Under each wing a servo arm sticks out into the airstream. Give it a streamlined cover that works on the left and right wing alike: 80 a year.

Lengths count forward from the aileron's hinge line, depths down from the chord plane. The arm turns about a spanwise axis at 125 mm, on the chord plane. Its eye is 50 mm from that axis, and it swings 20 degrees either way. A pushrod with 14 mm ball ends runs from the eye straight back to the aileron, and moves with it. The screw through the eye reaches 14 mm to one side of the arm's middle.

The cover sits against the wing's underside, which lies about 26 mm deep at 70 mm, 31 mm at 125 and 37 mm at 200. It has to be out of the aileron's way, so keep it ahead of 60 mm. It is bonded to the servo's hatch, a flush piece of the underside that is unscrewed to reach the servo. The hatch runs from 65 to 218 mm and ends 46 mm outboard of the arm; the cover must stay within its edges. Wind at 140 km/h and rain are the only loads.

Since the pushrod moves and leaves toward the rear, the cover is a half-teardrop that is open behind. No slot has to be sealed, and the water runs out. For that the bottom falls all the way to the rear edge, from 68 mm deep at the arm to 70 mm. With a rear edge only 66 mm deep, a puddle 2 mm deep would stay, and a small drain hole might not empty it, since surface tension can hold so little water.

Polycarbonate, 1.5 mm, is vacuum-formed over a small tool, and its rim is routed to the wing's section so that it lies on the skin for bonding. Two degrees of draft let it off the tool.

At the arm it reaches 68 mm below the chord plane. The ball end reaches 57 mm, so about 9 mm stays free inside. It is about 55 mm wide at the skin, and still clears the eye's screw, 14 mm off centre, on whichever side that lies. This symmetry is what lets one shape serve both wings.

It starts at 70 mm and runs forward to just short of 200 mm. I end it where it would stand less than 7.5 mm proud, because a thinner edge couldn't be formed cleanly. The low slot that this leaves in front is closed with glue.

The part in CadQuery (millimetres):

```python
"""Inner aileron fairing."""

import math
import cadquery as cq

BOND = 0.09  # half of a glue line
SKIN = 1.5  # wall of the cover, and of the wing's skin
DRAFT = math.tan(math.radians(2))  # shells lean in from their widest line
SIDES = (-1, 1)  # lower, upper
OUTER = (2577, (770, 130), (430, 74), 0.18)  # length, root, tip, camber; root, tip: (leading edge, thickness)
COVE, COVE_HALF = 8, 18.7  # where the skin ends over a control surface's nose
FLAP_CHORD = 130
AILERON_HORNS = (1420, 2150)
# Deepest at the open rear edge, so that water runs out
BLISTER = ((70, 28, -70, 70, 2.6, 2.6), (125, 30, -68, 68, 2.6, 2.6), (165, 27, -62, 62, 2.5, 2.5), (195, 21, -45, 45, 2.3, 2.3), (225, 13, -14, 14, 2, 2))


def bending(rows):
    """Second derivatives of the natural splines through a table's columns."""
    steps = [b[0] - a[0] for a, b in zip(rows, rows[1:])]
    columns = []
    for values in list(zip(*rows))[1:]:
        carry, load = [0], [0]
        for i in range(1, len(rows) - 1):
            pivot = 2 * (steps[i - 1] + steps[i]) - steps[i - 1] * carry[-1]
            kink = (values[i + 1] - values[i]) / steps[i] - (values[i] - values[i - 1]) / steps[i - 1]
            carry.append(steps[i] / pivot)
            load.append((6 * kink - steps[i - 1] * load[-1]) / pivot)
        second = [0]
        for c, d in zip(carry[::-1], load[::-1]):
            second = [d - c * second[0], *second]
        columns.append(second)
    return columns


def row_at(rows, x):
    """A table's row at any x, on fair curves through the given rows."""
    i = max(0, min(len(rows) - 2, sum(r[0] <= x for r in rows) - 1))
    h = rows[i + 1][0] - rows[i][0]
    t = (x - rows[i][0]) / h
    return [a + (b - a) * t - h * h * t * (1 - t) * ((2 - t) * m[i] + (1 + t) * m[i + 1]) / 6 for a, b, m in zip(rows[i][1:], rows[i + 1][1:], bending(rows))]


def spaced(first, last, step):
    count = max(1, math.ceil(abs(last - first) / step))
    return [first + (last - first) * k / count for k in range(count + 1)]


def fair(points):
    return cq.Edge.makeSpline(points, parameters=list(range(len(points))), scale=False)


def oval(turn, fullness):
    """A point of the unit outline: 2 is a circle, 4 nearly a square."""
    c, s = math.cos(math.radians(turn)), math.sin(math.radians(turn))
    r = (abs(c) ** fullness + abs(s) ** fullness) ** (-1 / fullness)
    return r * c, r * s


def hull_point(rows, x, turn, side):
    """On the outside of the upper (side 1) or lower half: turn runs from 0 on the left to 180 on the right."""
    half, bottom, top, below, above = row_at(rows, x)
    high = top if side > 0 else bottom
    c, s = oval(turn, above if side > 0 else below)
    return cq.Vector(x, c * (half - DRAFT * abs(high) * s), high * s)


def hull_normal(rows, x, turn, side):
    along = hull_point(rows, x + 0.1, turn, side) - hull_point(rows, x - 0.1, turn, side)
    around = hull_point(rows, x, turn + 0.05, side) - hull_point(rows, x, turn - 0.05, side)
    return around.cross(along).normalized() * side


def hull_arch(rows, x, side, wall=0, rim=0):
    """Half a section, wall inside the surface; its ends stand rim off the widest line."""
    points = []
    for turn in range(0, 181, 10):
        normal = hull_normal(rows, x, turn, side) if turn % 180 else sum((hull_normal(rows, x, turn, s) for s in SIDES), cq.Vector()).normalized()
        across = cq.Vector(0, normal.y, normal.z)
        points.append(hull_point(rows, x, turn, side) - across * (wall / across.Length ** 2))
    for k in (0, -1):
        points[k] = cq.Vector(x, points[k].y, side * rim)
    return points


def hull_band(rows, x, side, wall):
    """The section of a half shell."""
    outside, inside = hull_arch(rows, x, side, 0, BOND), hull_arch(rows, x, side, wall, BOND)
    return cq.Wire.assembleEdges([
        fair(outside),
        cq.Edge.makeLine(outside[-1], inside[-1]),
        fair(inside[::-1]),
        cq.Edge.makeLine(inside[0], outside[0]),
    ])


def half_shell(rows, span, side, wall, step):
    """Lofts the upper or lower half of a hull."""
    return cq.Workplane(obj=cq.Solid.makeLoft([hull_band(rows, x, side, wall) for x in spaced(*span, step)]))


def foil_half(lead, thick, camber, inset):
    """One side of a four-digit aerofoil (x, height), from the leading edge to the cove."""
    chord = lead + FLAP_CHORD
    last = (lead - COVE) / chord

    def naca(s):
        return 5 * thick * (0.2969 * s ** 0.5 - 0.126 * s - 0.3516 * s ** 2 + 0.2843 * s ** 3 - 0.1015 * s ** 4)

    def point(u):
        return cq.Vector(lead - last * u * u * chord, naca(last * u * u) * (1 + camber * (1 - u ** 4)) + (COVE_HALF - naca(last)) * u ** 6)

    points = [cq.Vector(lead - inset, 0)]
    for u in (k / 14 for k in range(1, 14)):
        way = (point(u + 1e-4) - point(u - 1e-4)).normalized()
        points.append(point(u) + cq.Vector(-way.y, way.x) * inset)
    return points + [cq.Vector(COVE, COVE_HALF - inset)]


def foil(panel, y, side, inset=0):
    """The upper (side 1) or lower line of a panel at a station, inset from the outside."""
    length, root, tip, camber = panel
    root, tip = (foil_half(*end, side * camber, inset) for end in (root, tip))
    return [cq.Vector(p.x, side * p.y) for p in (a + (b - a) * (y / length) for a, b in zip(root, tip))]


def foil_tangents(points):
    nose = points[1] - points[0]
    return [cq.Vector(0.02 * nose.x, nose.y), points[-1] - points[-2]]


def foil_height(panel, y, x, side, inset=0):
    points = foil(panel, y, side, inset) + [cq.Vector(-FLAP_CHORD, side * (SKIN + BOND - inset))]
    a, b = next((a, b) for a, b in zip(points, points[1:]) if b.x <= x)
    return a.y + (b.y - a.y) * (x - a.x) / (b.x - a.x)


def foil_section(panel, y, inset=0, end=-FLAP_CHORD):
    """A whole section, cut off square at x = end behind the cove."""
    upper, lower = foil(panel, y, 1, inset), foil(panel, y, -1, inset)
    tail = [cq.Vector(end, foil_height(panel, y, end, side, inset)) for side in (1, -1)]
    knots = list(range(len(upper)))
    return (
        cq.Workplane("XZ")
        .spline([p.toTuple()[:2] for p in upper], tangents=[t.toTuple()[:2] for t in foil_tangents(upper)], parameters=knots, scale=False)
        .polyline([p.toTuple()[:2] for p in (upper[-1], *tail, lower[-1])])
        .spline([p.toTuple()[:2] for p in lower], tangents=[t.toTuple()[:2] for t in foil_tangents(lower)], parameters=knots, scale=False)
        .wire()
    )


def blister_seat(panel, y):
    """The section of the wing that a servo fairing is bonded to."""
    return foil_section(panel, y - BLISTER[1][1], -2 * BOND)


panel = OUTER
y = AILERON_HORNS[0]

start = BLISTER[0][0]
end = next(x for x in range(start, BLISTER[-1][0]) if foil_height(panel, y, x, -1) - row_at(BLISTER, x)[1] < 5 * SKIN)
wing = blister_seat(panel, y).extrude(50, both=True)

result = half_shell(BLISTER, (start, end), -1, SKIN, 20).cut(wing)
```
